One side of a DC breaker pole's housing, 40,000 a year; another shell closes it at z = 0. x is forward from a 35 mm rail's lips, y up from its middle, in mm; pitch 17.8.

It holds:
- a rail catch, 2.5 thick, sliding 2.5; spring foot (3.3, -33)
- M5 terminals, y ±32.5
- 2 × 16 pins: (60, -8.5) for a 16 × 9 handle drum, throw 76°; (50, 8.5) for the rotor and a torsion spring
- arc plates, x 3.9 to 25.2, y -17.8 to -0.3, 15 wide
- bimetal, 9 × 1, y 19.4, x 13.5 to 63; its M3 setting nut at (22.2, 23.8)
- trip coil unit, x 25 to 42, y -21 to 3.5
- upright 4 mm spring, foot (45.6, -7)
- magnet, 30 × 15 × 2, at (19.5, 8.7), shielded from the arc.

A 2.8 rod to the next pole swings 38°, 7.5 from the rotor pin. A flag shows at y 10.3, z 4. 500 V arcs; gas leaves downward.

An arc burns inside this wall, so it is moulded in glass-filled, flame-retardant nylon. Ribs from the side wall seat the arc plates, the coil unit, the spring and the bimetal's fulcrum. Nearly every opening is a notch in the parting edge; only the flag's window needs a slide.

The seam is the weak place, as hot gas would find it. Two barriers therefore run past the parting plane, 5.8 mm into the other shell: one behind the arc space, one over the bimetal.

The magnet drops into a pocket from outside, with 1.2 mm of nylon between it and the arc. Three slots at the bottom, near the rail, let the gas out.

Both pins sit in blind holes that end 8.1 mm from the parting plane; from the face of its boss, the handle's is 3.4 mm deep and the rotor's 4.7 mm. The coupling rod passes through a curved slot 3.6 mm wide, which leaves 0.4 mm on each side of it. Rivets clamp the shells.

The model, in CadQuery:

```python
"""Breaker left shell."""

from math import cos, hypot, radians, sin, tan
import cadquery as cq

DRAFT = 0.5
SHUT_OFF = 3
PLAY = 0.25
MODULE, SKIN, SHOULDER, NOSE = 17.8, 1.3, 44, 22.5
HALF = MODULE / 2
INSIDE = HALF - SKIN
FOOT = [(0, 20.2), (-3.7, 20.2), (-3.7, 16.5), (-2.2, 15.7), (-1.2, 15.7), (-1.2, 17.6), (0, 17.6),
        (0, -17.7), (-5.3, -17.7), (-5.3, -36), (0, -36)]
CATCH_TOP = -21
CATCH_LUG = -23.5
CATCH_SEAT = -33
CATCH_TRAVEL = 2.5
TAIL_FACE = 26.5
DRIVER_HOLE = 7
RIVET_D = 2
RIVET_SINK = 1.4
PIVOT_D = 2
PIVOT_L = 16
PEG_D = 1.6
FOOT_RIVETS = [(10, 33), (11.5, -33)]
THICK_T = 1.2
BREAKER_H, BREAKER_FRONT, BREAKER_SCREW = 80, 66, 32.5
HANDLE_AT = (60, -8.5)
DRUM_W = 9
LEVER_T = 3.6
THROW = 76
FLAG_WINDOW = (2, 5)
FLAG_Y = 10.3
FLAG_Z = 4
ROTOR_AT, ROTOR_SWING = (50, 8.5), 22
LAYER = 1.2
LAYER_T = 2
ARM_SEAT = (-4.4, -2.3)
TRIP_PIN_AT, TRIP_PIN_D, TRIP_SWING = (2.8, 7), 2.8, 10
COIL_X = 34
TAIL_X = TAIL_FACE - THICK_T / 2
BIMETAL = (49.5, 9, 1)
CALIBRATION_AT = (22.2, 21.6)
BARRIERS, BARRIER_LAP = [(1.4, -19.3, 2.6, 24), (44.2, 20.65, 60.2, 21.7)], 5.8  # across the seam, behind runner and over bimetal
MAGNET_AT, MAGNET = (19.5, 8.7), (30, 15, 2)  # 30 to 40 mT across the contacts, 12 at the plates
CONTACT_SPRING = dict(wire=0.55, outer=4, active_coils=10, free_length=16, fitted_length=13.2)
RETURN_SPRING = dict(d=0.4, radius=2.7, pitch=0.44, turns=5, leg=6)
SPRING_TOP = (ROTOR_AT[0] + ARM_SEAT[0], ROTOR_AT[1] + ARM_SEAT[1])
SPRING_FOOT = (SPRING_TOP[0], SPRING_TOP[1] - CONTACT_SPRING["fitted_length"])
TRIP_SPRING_TURN = 211.5


def turned(point, angle, about=(0, 0)):
    x, y, a = *point, radians(angle)
    return about[0] + x * cos(a) - y * sin(a), about[1] + x * sin(a) + y * cos(a)


def pad(x0, y0, x1, y1, z0, z1, draft=DRAFT):
    """A rectangular rib or pocket that narrows from z0 to z1."""
    return (
        cq.Workplane("XY", origin=((x0 + x1) / 2, (y0 + y1) / 2, z0))
        .rect(abs(x1 - x0), abs(y1 - y0))
        .extrude(z1 - z0, taper=draft)
    )


def slab(w, h, z0, z1):
    return pad(-w / 2, -h / 2, w / 2, h / 2, z0, z1)


def inset(points, distance):
    """A counterclockwise outline moved inward, with sharp corners."""
    moved = []
    for i, (x, y) in enumerate(points):
        (xa, ya), (xb, yb) = points[i - 1], points[(i + 1) % len(points)]
        a, b = hypot(x - xa, y - ya), hypot(xb - x, yb - y)
        ax, ay = (ya - y) / a, (x - xa) / a
        bx, by = (y - yb) / b, (xb - x) / b
        k = distance / (1 + ax * bx + ay * by)
        moved.append((x + k * (ax + bx), y + k * (ay + by)))
    return moved


def drafted(points, height, edge=0):
    """An extrusion from z = 0 with drafted sides and sharp inside corners; edge is the chamfer at its top."""
    lean = tan(radians(DRAFT))
    sections = [(0, 0), (height - edge, (height - edge) * lean)]
    if edge:
        sections.append((height, height * lean + edge))
    wires = [
        cq.Wire.makePolygon([cq.Vector(x, y, z) for x, y in inset(points, d)], close=True)
        for z, d in sections
    ]
    return cq.Workplane(obj=cq.Solid.makeLoft(wires, True))


def post(places, d, z0, z1, draft=DRAFT):
    """Round bosses or cored holes that narrow from z0 to z1."""
    return (
        cq.Workplane("XY", origin=(0, 0, z0))
        .pushPoints(places)
        .circle(d / 2)
        .extrude(z1 - z0, taper=draft)
    )


def modular(height, front, nose=NOSE):
    lower = [(0, -height / 2), (SHOULDER, -height / 2), (SHOULDER, -nose), (front, -nose)]
    return lower + [(x, -y) for x, y in lower[::-1]]


def both_ends(boxes):
    return boxes + [(x0, -y0, x1, -y1, z) for x0, y0, x1, y1, z in boxes]


def terminal_ribs(screw, height):
    """They guide the cage, and keep the screw's head out of a finger's reach."""
    inner, outer, end = screw - 5, screw + 5, height / 2 - 0.5
    return both_ends([(17, inner - SKIN, 43, inner, 0), (17, inner - 1, 18.3, end, 0), (29.4, outer, 30.7, end, 0),
                      (18, screw - 0.6, 43, screw + 0.6, 5.4), (40.4, screw - 1, 43, screw + 1, 3.7)])


def mouths(height):
    return both_ends([(18.6, height / 2 - 2, 29, height / 2 + 2, 4.8)])


CATCH_RIBS = [(1, CATCH_TOP, 6.6, CATCH_TOP + 1.5, 0), (1, CATCH_SEAT - SKIN, 6.6, CATCH_SEAT, 0), (5.3, CATCH_SEAT - 1, 6.6, CATCH_TOP + 1, 0)]
CATCH_SLOTS = [(-3.9, -38, -1.3, -16, INSIDE), (-2, CATCH_LUG - CATCH_TRAVEL, 4.5, CATCH_TOP, INSIDE)]
HANDLE_GAP = (LEVER_T / 2 + (BREAKER_FRONT - HANDLE_AT[0]) * sin(radians(THROW / 2))) / cos(radians(THROW / 2))
BREAKER = dict(
    outline=modular(BREAKER_H, BREAKER_FRONT), screws=(BREAKER_SCREW, -BREAKER_SCREW), rivets=FOOT_RIVETS + [(49, -18.7)],
    ribs=terminal_ribs(BREAKER_SCREW, BREAKER_H)
    + [(1, -19.2, 3.8, 0.5, 6.6), (25.3, -19.2, 26.6, 0.5, 6.6), (3.7, -19.2, 24, -17.9, 5),  # round the arc chute
       (15, 17.8, 16.3, 23.2, 0), (18, 23, 19.3, 26.8, 0),  # fulcrum of the bimetal, and flank of the calibration nut
       (28, -22.4, 43, -21.1, 0), (38.5, -17, 40.5, -15, 5.1),  # round the release
       (43.3, -8.3, 49.2, SPRING_FOOT[1], 0), (47.9, -8.3, 49.2, -3, 0), (45, -8, 46.2, -3, 2.2)],  # seat of the contact spring
    openings=CATCH_SLOTS + mouths(BREAKER_H) + both_ends([(TAIL_X - 0.7, 25, TAIL_X + 0.7, 28, 3.6)])
    + [(63, HANDLE_AT[1] - HANDLE_GAP, 68, HANDLE_AT[1] + HANDLE_GAP, DRUM_W / 2 + PLAY), (14, 19.3, 17, 21.7, BIMETAL[1] / 2 + 0.1)]
    + [(COIL_X - 1.2, -23, COIL_X + 1.2, -20.5, 1.2)]  # room for the coil tube's gate mark
    + [(CALIBRATION_AT[0] - 1.6, 25, CALIBRATION_AT[0] + 1.6, 28, 1.6)]
    + [(x, -42, x + 1.5, -38, 4) for x in (7, 10, 13)])  # vents for the arc's gas


def opening(x0, y0, x1, y1, depth):
    """A notch of that size at its floor, which widens toward the parting face."""
    lean, (low, high) = depth * tan(radians(SHUT_OFF)), sorted((y0, y1))
    return pad(x0 - lean, low - lean, x1 + lean, high + lean, 0, depth, draft=SHUT_OFF)


def half_shell(outline, screws, rivets, ribs, openings):
    """The left half of a module, open at z = 0."""
    shell = drafted(outline + FOOT, HALF, edge=0.25).cut(drafted(inset(outline, SKIN), INSIDE))
    for *corners, top in CATCH_RIBS + ribs:
        shell = shell.union(pad(*corners, INSIDE, top))
    for sizes in openings:
        shell = shell.cut(opening(*sizes))
    drivers = (
        cq.Workplane("YZ", origin=(SHOULDER - 2, 0, 0))
        .pushPoints([(y, 0) for y in screws])
        .circle(DRIVER_HOLE / 2)
        .extrude(2)
    )
    return (
        shell.cut(drivers)
        .union(post(rivets, 6, INSIDE, 0))
        .cut(post(rivets, RIVET_D + 0.3, 0, HALF))
        .cut(post(rivets, 4, HALF - RIVET_SINK, HALF, draft=0))
    )


def pivot_boss(shell, place, top):
    return (
        shell.union(post([place], 4.4, INSIDE, top))
        .cut(post([place], PIVOT_D + 1, top, top + 0.8, draft=35))
        .cut(post([place], PIVOT_D, 0, PIVOT_L / 2 + 0.1, draft=0))
    )


def spring_peg(leg, turn, about=(0, 0)):
    """The peg on which a return spring's first (-1) or last (1) leg bears."""
    return turned((RETURN_SPRING["radius"] + (RETURN_SPRING["d"] + PEG_D) / 2, 5 * leg), turn, about)


def flag_window():
    (h, w), depth = FLAG_WINDOW, 30 + SKIN + 0.2
    flare = 2 * depth * tan(radians(3))
    return (
        cq.Workplane("YZ", origin=(BREAKER_FRONT - SKIN - 0.2, FLAG_Y, FLAG_Z))
        .rect(h, w)
        .workplane(offset=depth)
        .rect(h + flare, w + flare)
        .loft(ruled=True)
    )


def trip_way():
    """Way for the trip pin: an arc-shaped slot round the rotor's pivot."""
    (x, y), first, last = TRIP_PIN_AT, -ROTOR_SWING - TRIP_SWING, 6
    k = (TRIP_PIN_D + 0.8) / 2 / hypot(x, y)
    inner, outer = (x * (1 - k), y * (1 - k)), (x * (1 + k), y * (1 + k))
    ahead, behind = (x - y * k, y + x * k), (x + y * k, y - x * k)
    return (
        cq.Workplane("XY", origin=(0, 0, INSIDE))
        .moveTo(*turned(inner, first, ROTOR_AT))
        .threePointArc(turned(inner, 0, ROTOR_AT), turned(inner, last, ROTOR_AT))
        .threePointArc(turned(ahead, last, ROTOR_AT), turned(outer, last, ROTOR_AT))
        .threePointArc(turned(outer, 0, ROTOR_AT), turned(outer, first, ROTOR_AT))
        .threePointArc(turned(behind, first, ROTOR_AT), turned(inner, first, ROTOR_AT))
        .close()
        .extrude(SKIN)
    )


shell = half_shell(**BREAKER)
shell = pivot_boss(shell, HANDLE_AT, DRUM_W / 2 + 0.2)
shell = pivot_boss(shell, ROTOR_AT, LAYER + LAYER_T + 0.2)
shell = shell.cut(trip_way())

(w, h, t), pocket = MAGNET, (*MAGNET_AT, 0)
shell = (
    shell.union(slab(w + 2 * SKIN, h + 2 * SKIN, INSIDE, INSIDE - t).translate(pocket))  # this wall shields the magnet from the arc
    .union(pad(1, MAGNET_AT[1] - h / 2 - SKIN, 4, MAGNET_AT[1] + h / 2 + SKIN, INSIDE, INSIDE - 1))
    .cut(slab(w + 0.2, h + 0.2, HALF, HALF - t - 0.1).translate(pocket))
)

shell = shell.cut(flag_window())
shell = shell.union(post([spring_peg(1, TRIP_SPRING_TURN, ROTOR_AT)], PEG_D, INSIDE, 4.8, draft=0))
for x0, y0, x1, y1 in BARRIERS:
    shell = shell.union(pad(x0, y0, x1, y1, INSIDE, -BARRIER_LAP))
shell = shell.union(pad(1, -20, 2, 24, INSIDE, 0))

result = shell
```
